Under a spraying drone's body, one part carries both batteries and everything that hangs below. Take its centre and top face as datum. Two 4 kg packs, 260 mm long in x and 112 mm wide, lie on 2.5 mm rails at y = ±59. The first slides in towards -x and the second towards +x, each against 3 mm rubber bumpers 16 mm up. Behind each pack a sprung 7 mm pin must rise, from a plunger with an M10x1 thread, at (134, 28) and (-134, -28). M4 screws at (±55, ±133) hang the part from the landing gear. Four posts below, at (±93.4, ±93.4), pull with 230 N in all and are fixed from above with M4 screws that mustn't foul the packs. A hard landing multiplies all loads about tenfold. Outdoor use; 200 a year.

One sheet can be floor, end stops and plunger mounts at once, so I cut it by laser and bend up only the two stops. 5052-H32 bends without cracking at an inside radius of 7.2 mm, 1.5 times its 4.76 mm thickness.

The floor measures 216 × 236 mm. Ears 30 mm wide reach the hanging screws, and rounded tongues reach the plungers. The stops are 50 mm wide and 30 mm high, with their faces at x = -133 and 133, which leaves room for the bumpers. Each pin stands 0.5 mm behind its pack. The posts' screws are countersunk flush, so the packs slide over them.

Two 130 × 70 mm windows save about 230 g. Across them 86 mm of width remains, and the standing load bends it with about 6.5 N m: 20 MPa. Ten times that is about the alloy's yield, so a loaded drop test must decide whether the windows stay this large.

The part in FreeCAD (millimetres):

```python
"""Battery tray. z = 0 is its underside; the brief's datum, the top face, is at z = 4.76."""

import math
import FreeCAD as App
import Part
from FreeCAD import Vector

CLEAR = {3: 3.4, 4: 4.5, 5: 5.5}
SINK = 2.24  # ISO 10642: head over thread
PLUNGER_D = 10
PLUNGER_PIN = 7
LEG_Y = 133
PACK_L = 260
PACK_W = 112
RAIL_T = 2.5
RAIL_PLAY = 0.5
PACK_Y = PACK_W / 2 + RAIL_PLAY + RAIL_T
TRAY_T, TRAY_L, TRAY_EAR, TRAY_SCREW_X = 4.76, 216, 30, 55
TRAY_W = 4 * PACK_Y
BUMPER_T = 3
STOP_W, STOP_H, STOP_X, TRAY_BEND = 50, 30, PACK_L / 2 + BUMPER_T, 7.2
TRAY_WINDOW = (130, 70)
GATE_X, GATE_Y, GATE_EAR = (PACK_L + PLUNGER_PIN) / 2 + 0.5, 28, 26  # a plunger springs up behind each pack once it is home
BASE_Z = 95
ROD_XY = 114
ROD_LEAN = 12
ROD_END = 22
TANK_Z = 131
TANK_H = 141
PAD_T = 4
DECK_Z = TANK_Z + TANK_H + PAD_T
ROD_H = DECK_Z - BASE_Z
ROD_SET = (ROD_H - 2 * ROD_END) * math.tan(math.radians(ROD_LEAN))
POST_XY = ROD_XY - ROD_SET / math.sqrt(2)


def grid(dx, dy):
    return [(sx * dx / 2, sy * dy / 2) for sx in (-1, 1) for sy in (-1, 1)]


HALF_TURNS = [0, 180]


def turned(shape, angle):
    return shape.rotated(Vector(0, 0, 0), Vector(0, 0, 1), angle)


def rounded_plate(length, width, radius, x=0, y=0):
    """A plate of the tray's thickness, centred on x, y, with rounded corners."""
    plate = Part.makeBox(length, width, TRAY_T, Vector(x - length / 2, y - width / 2, 0))
    corners = [e for e in plate.Edges if e.BoundBox.ZLength > TRAY_T / 2]
    return plate.makeFillet(radius, corners)


def tray_floor(reach):
    """The tray in the flat, with its two stops running out to reach."""
    plate = rounded_plate(TRAY_L, TRAY_W, 8)
    ears = [rounded_plate(TRAY_EAR, 2 * LEG_Y + 16, 6, x) for x in (-TRAY_SCREW_X, TRAY_SCREW_X)]
    stop = Part.makeBox(reach, STOP_W, TRAY_T, Vector(-reach, PACK_Y - STOP_W / 2, 0))

    r = GATE_EAR / 2
    a, b = Vector(0, GATE_Y - r, 0), Vector(GATE_X, GATE_Y - r, 0)
    c, d = Vector(GATE_X, GATE_Y + r, 0), Vector(0, GATE_Y + r, 0)
    outline = Part.Wire([
        Part.LineSegment(a, b).toShape(),
        Part.Arc(b, Vector(GATE_X + r, GATE_Y, 0), c).toShape(),
        Part.LineSegment(c, d).toShape(),
        Part.LineSegment(d, a).toShape(),
    ])
    gate = Part.Face(outline).extrude(Vector(0, 0, TRAY_T))

    for turn in HALF_TURNS:
        ears += [turned(stop, turn), turned(gate, turn)]
    floor = plate.multiFuse(ears).removeSplitter()

    openings = [rounded_plate(*TRAY_WINDOW, 12, 0, y) for y in (-PACK_Y, PACK_Y)]
    for x, y in grid(2 * TRAY_SCREW_X, 2 * LEG_Y):
        openings.append(Part.makeCylinder(CLEAR[4] / 2, TRAY_T, Vector(x, y, 0)))
    return floor.cut(openings)


floor, start, outer = tray_floor(STOP_X - TRAY_BEND), TRAY_BEND - STOP_X, TRAY_BEND + TRAY_T


def at(x, z):
    """A point of the stop's profile, measured from the centre of its bend."""
    return Vector(start + x, PACK_Y - STOP_W / 2, outer + z)


mid = math.sqrt(0.5)
profile = Part.Wire([
    Part.Arc(at(0, -outer), at(-outer * mid, -outer * mid), at(-outer, 0)).toShape(),
    Part.LineSegment(at(-outer, 0), at(-outer, STOP_H - outer)).toShape(),
    Part.LineSegment(at(-outer, STOP_H - outer), at(-TRAY_BEND, STOP_H - outer)).toShape(),
    Part.LineSegment(at(-TRAY_BEND, STOP_H - outer), at(-TRAY_BEND, 0)).toShape(),
    Part.Arc(at(-TRAY_BEND, 0), at(-TRAY_BEND * mid, -TRAY_BEND * mid), at(0, -TRAY_BEND)).toShape(),
    Part.LineSegment(at(0, -TRAY_BEND), at(0, -outer)).toShape(),
])
bend = Part.Face(profile).extrude(Vector(0, STOP_W, 0))
tray = floor.multiFuse([turned(bend, turn) for turn in HALF_TURNS]).removeSplitter()

holes = []
sink_r = 4 * SINK / 2
for x, y in grid(2 * POST_XY, 2 * POST_XY):
    hole = Part.makeCylinder(CLEAR[4] / 2, TRAY_T, Vector(x, y, 0))
    sink = Part.makeCone(0, sink_r, sink_r, Vector(x, y, TRAY_T - sink_r))
    holes.append(hole.fuse(sink))
for x, y in ((GATE_X, GATE_Y), (-GATE_X, -GATE_Y)):
    holes.append(Part.makeCylinder(PLUNGER_D / 2, TRAY_T, Vector(x, y, 0)))

result = tray.cut(holes).removeSplitter()
Part.show(result)
```
